The rear of a sweeper's cab floor is higher than its front, so the rear rubber mounts must stand well above the frame. This part carries one of them.

- Below: the flat top of a frame rail, a box section 60 mm wide with 5 mm walls and outer corners rounded to 7.5 mm. Its top is the datum.
- Above: a 12 mm plate, 76 mm wide, with its underside 180 mm over the datum. The rubber mount on it is 40 mm high and centred on the rail.
- Outboard, a battery case begins 40 mm from the rail's centreline.
- Load: 1.3 kN standing, three times that over a pothole, and 1.3 kN sideways at the mount's mid-height.
- Yearly need: 300, for outdoor use with road salt.

Side load decides the section. It acts 180 + 12 + 20 = 212 mm above the rail and puts 276 N·m into the foot. A square tube takes that equally well in both directions.

I choose 60 × 60 × 3 mm tube in S235. With its rounded corners its section modulus is 11,900 mm³, so the foot sees 23 MPa. The pothole load of 3.9 kN on 668 mm² adds 6 MPa. At 60 mm the tube is as wide as the rail, so its side walls stand over the rail's walls and don't press on the middle of the rail's top. The rail's rounded corners fall away under them, by 1.5 mm at their inner faces and 7.5 mm at their outer ones, so the weld must fill this groove along both sides: it carries the side load into the rail. It also leaves 10 mm to the battery case.

The post is sawn square to 180 mm, welded all round at both ends and painted. It has no holes: the plate above holds the mount, and closes the tube against water once the mount's stud, set with thread-locker, fills the plate's M10 hole.

The model, in CadQuery:

```python
"""Mount post."""

import cadquery as cq

RAIL_H = 80
RAIL_Z = 370
RAIL_TOP = RAIL_Z + RAIL_H
TUBE = 60
TUBE_WALL = 3
MOUNT_H = 40
MOUNT_PAD_T = 12
MOUNT_BEARER = (80, 295, 8)
MOUNT_STACK = MOUNT_PAD_T + MOUNT_H + MOUNT_BEARER[2]
SEAT_DECK = 690


def box_tube(w, h, wall, length):
    outer = cq.Workplane("XY").rect(w, h).extrude(length).edges("|Z").fillet(1.5 * wall)
    bore = (
        cq.Workplane("XY")
        .rect(w - 2 * wall, h - 2 * wall)
        .extrude(length)
        .edges("|Z")
        .fillet(wall / 2)
    )
    return outer.cut(bore)


result = box_tube(TUBE, TUBE, TUBE_WALL, SEAT_DECK - MOUNT_STACK - RAIL_TOP)
```
